This part connects a bicycle's seat post to the clamp for the saddle rails, and lets the saddle tilt.

Datum: centre of the post's top, z up along the post, y forward. The post leans 18 degrees back.

- Post: 24.9 mm outside, with a socket of 20.5 mm bore, 42 mm deep, chamfered 1 mm at the mouth.
- Rails: level, with the middle of the clamp at y = -21, z = 32.
- Above: the clamp's lower half has a round underside of 42 mm radius, 24 mm wide. Its axis runs across the bicycle, 28 mm above the rails.
- Below: a washer with a hollow face of 57 mm radius about the same axis, pulled up by an M8 screw through the part.
- Tilt: 5 degrees each way.
- Load: 1,000 N down, up to 58 mm behind the clamp's middle.
- Outdoors. 20,000 a year.

The load acts 88 mm behind the post's top, so the joint to the post must carry 88 Nm. I make the head a solid 6061 forging with a spigot, 20.4 mm in diameter and 40 mm long, bonded into the socket. Its stress is 88,000 / 833 = 106 MPa, against a yield of 240. A 1 mm radius at its root eases the corner and clears the socket's 1 mm chamfer. A radius of 1.5 mm would foul that chamfer and hold the head about 0.1 mm off the post's top. The smaller radius multiplies the stress in the corner by about 1.9, where the larger would by 1.7. That makes 106 x 1.9 = 201 MPa, still below yield.

For tilt, the head has a hollow seat of 42 mm radius on top and a round one of 57 mm below, both about the given axis. The clamp and the washer then slide on matching faces at every angle, with 15 mm of metal between them.

The screw's slot is 9 mm wide and 18 mm long. That leaves 5 mm of travel each way, which is 5 degrees at the lower seat.

The block is 28 mm wide, a little more than the clamp's underside. It is forged with the parting on its middle plane and 3 degrees of draft. Spigot, seats and slot are milled, and the part is anodised.

The part in CadQuery (millimetres):

```python
"""Post head."""

from math import cos, radians, sin
import cadquery as cq

SLIP = 0.1
DRAFT = 3
LEAN = 18
POST_SEAT = 25
POST_D = POST_SEAT - 0.08
POST_SPIGOT = 40
POST_SOCKET, SPIGOT_ROOT, POST_HEAD_WIDTH = 20.5, 1, 28  # the root's radius clears the socket's 1 mm chamfer
ROCKER_R = 42
ROCKER_Z = 28
UNDER_R = 57
UNDER_ARC = (245, 282)
TILT_SLOT = (18, 9)
HEAD_UNDER = ROCKER_Z - UNDER_R


def clamp(part):
    """The level rail clamp, from the top of the post."""
    return part.rotate((0, 0, 0), (1, 0, 0), -LEAN).translate((0, -21, 32))


def polar(radius, angle):
    return radius * cos(radians(angle)), radius * sin(radians(angle))


def post_head_forging():
    r, half = POST_D / 2, POST_HEAD_WIDTH / 2
    post = (
        cq.Workplane("XZ")
        .polyline([(0, -POST_SPIGOT), (r, -POST_SPIGOT), (r, 8), (r - 4, 12), (0, 13)])
        .close()
        .revolve(360, (0, 0, 0), (0, 1, 0))
    )
    corners = [(-18, -7.5), (-16, HEAD_UNDER - 1.7), (22, HEAD_UNDER - 1.7), (33, -14), (21, -7.5)]
    profile = (
        cq.Sketch()
        .face(cq.Wire.makePolygon([cq.Vector(x, y, 0) for x, y in corners], close=True))
        .vertices("not <X")
        .fillet(4)
        .reset()
        .vertices("<X")
        .fillet(3)
        .reset()
    )
    head = (
        cq.Workplane("YZ")
        .placeSketch(profile)
        .extrude(half, taper=DRAFT)
        .faces(">X")
        .edges()
        .fillet(2)
        .mirror("YZ", union=True)
    )
    return post.union(clamp(head))


r = (POST_SOCKET - SLIP) / 2
spigot = (
    cq.Workplane("XY", origin=(0, 0, -POST_SPIGOT))
    .circle(r + 16)
    .circle(r)
    .extrude(POST_SPIGOT)
    .faces(">Z")
    .edges()
    .fillet(SPIGOT_ROOT)
)

rocker = cq.Workplane("YZ", origin=(-15, 0, ROCKER_Z)).circle(ROCKER_R).extrude(30)

start, end = UNDER_ARC
middle = (start + end) / 2
under = (
    cq.Workplane("YZ", origin=(-15, 0, ROCKER_Z))
    .moveTo(*polar(UNDER_R, start))
    .threePointArc(polar(UNDER_R, middle), polar(UNDER_R, end))
    .tangentArcPoint(polar(UNDER_R + 8, end), relative=False)
    .threePointArc(polar(UNDER_R + 8, middle), polar(UNDER_R + 8, start))
    .tangentArcPoint(polar(UNDER_R, start), relative=False)
    .close()
    .extrude(30)
)

depth = 1 - HEAD_UNDER
tilt_slot = cq.Workplane("XY", origin=(0, 0, -depth)).slot2D(*TILT_SLOT, 90).extrude(2 * depth)

result = (
    post_head_forging()
    .cut(spigot)
    .cut(clamp(rocker))
    .cut(clamp(under))
    .cut(clamp(tilt_slot))
)
```
